Absorbance readings need a spectral band of 5 nm or less. The part that sets it stands at the entrance and at the exit of a grating monochromator, so 600 instruments a year use 1,200.

At its place the spectrum spreads by up to 10.4 nm per mm, and focus errors already blur it by an estimated 3.4 nm. The grating's lines run vertically.

The part sits at the bottom of a bore 8 mm in diameter. A round keyway, 2 mm in diameter, is cut to the same depth with its centre 4.3 mm vertically above the bore's centre. In the middle of the bore's floor, a hole 4 mm in diameter lets the light through. A fibre ferrule, 7.5 mm across, ends 0.4 mm from the bore's floor. The part is bonded in place, carries no load and stays indoors in dry air.

Blur and slit width combine roughly as a root sum of squares, so the slit may add sqrt(5² − 3.4²) = 3.7 nm, or 0.35 mm. I take 0.3 mm, which gives 3.1 nm and about 4.6 nm in all. A narrower slit would lose more light.

The opening is 3.5 mm long and points at the key, so it stands parallel to the grating's lines. The disc is 7.95 mm across and its round tab 1.9 mm. With that play it can turn by about 1 degree, which moves the slit's ends by 0.03 mm, a tenth of its width.

Stainless shim 0.2 mm thick suits the space before the ferrule and keeps the slit's edges short, so they reflect little. It needs no coating that could fill the opening. A laser cuts disc, tab and slit in one setting, which holds the slit true to its key.

The model, in OpenSCAD:

```openscad
// Narrow slit, drawn lying flat: -X points up when it is fitted,
// and Z runs out along the bore from its floor.

$fn = 96;

OPTIC_D = 8;
SEAT_PLAY = 0.05;
SLIT_T = 0.2;
NARROW_SLIT = 0.3;
SLIT_L = 3.5;
SLIT_KEY = 4.3;
KEYWAY_D = 2;

module slot(length, width) {
    hull()
        for (side = [-1, 1])
            translate([side * (length - width) / 2, 0])
                circle(d = width);
}

linear_extrude(SLIT_T)
    difference() {
        union() {
            circle(d = OPTIC_D - SEAT_PLAY);
            translate([-SLIT_KEY, 0])
                circle(d = KEYWAY_D - 2 * SEAT_PLAY);
        }
        slot(SLIT_L, NARROW_SLIT);
    }
```
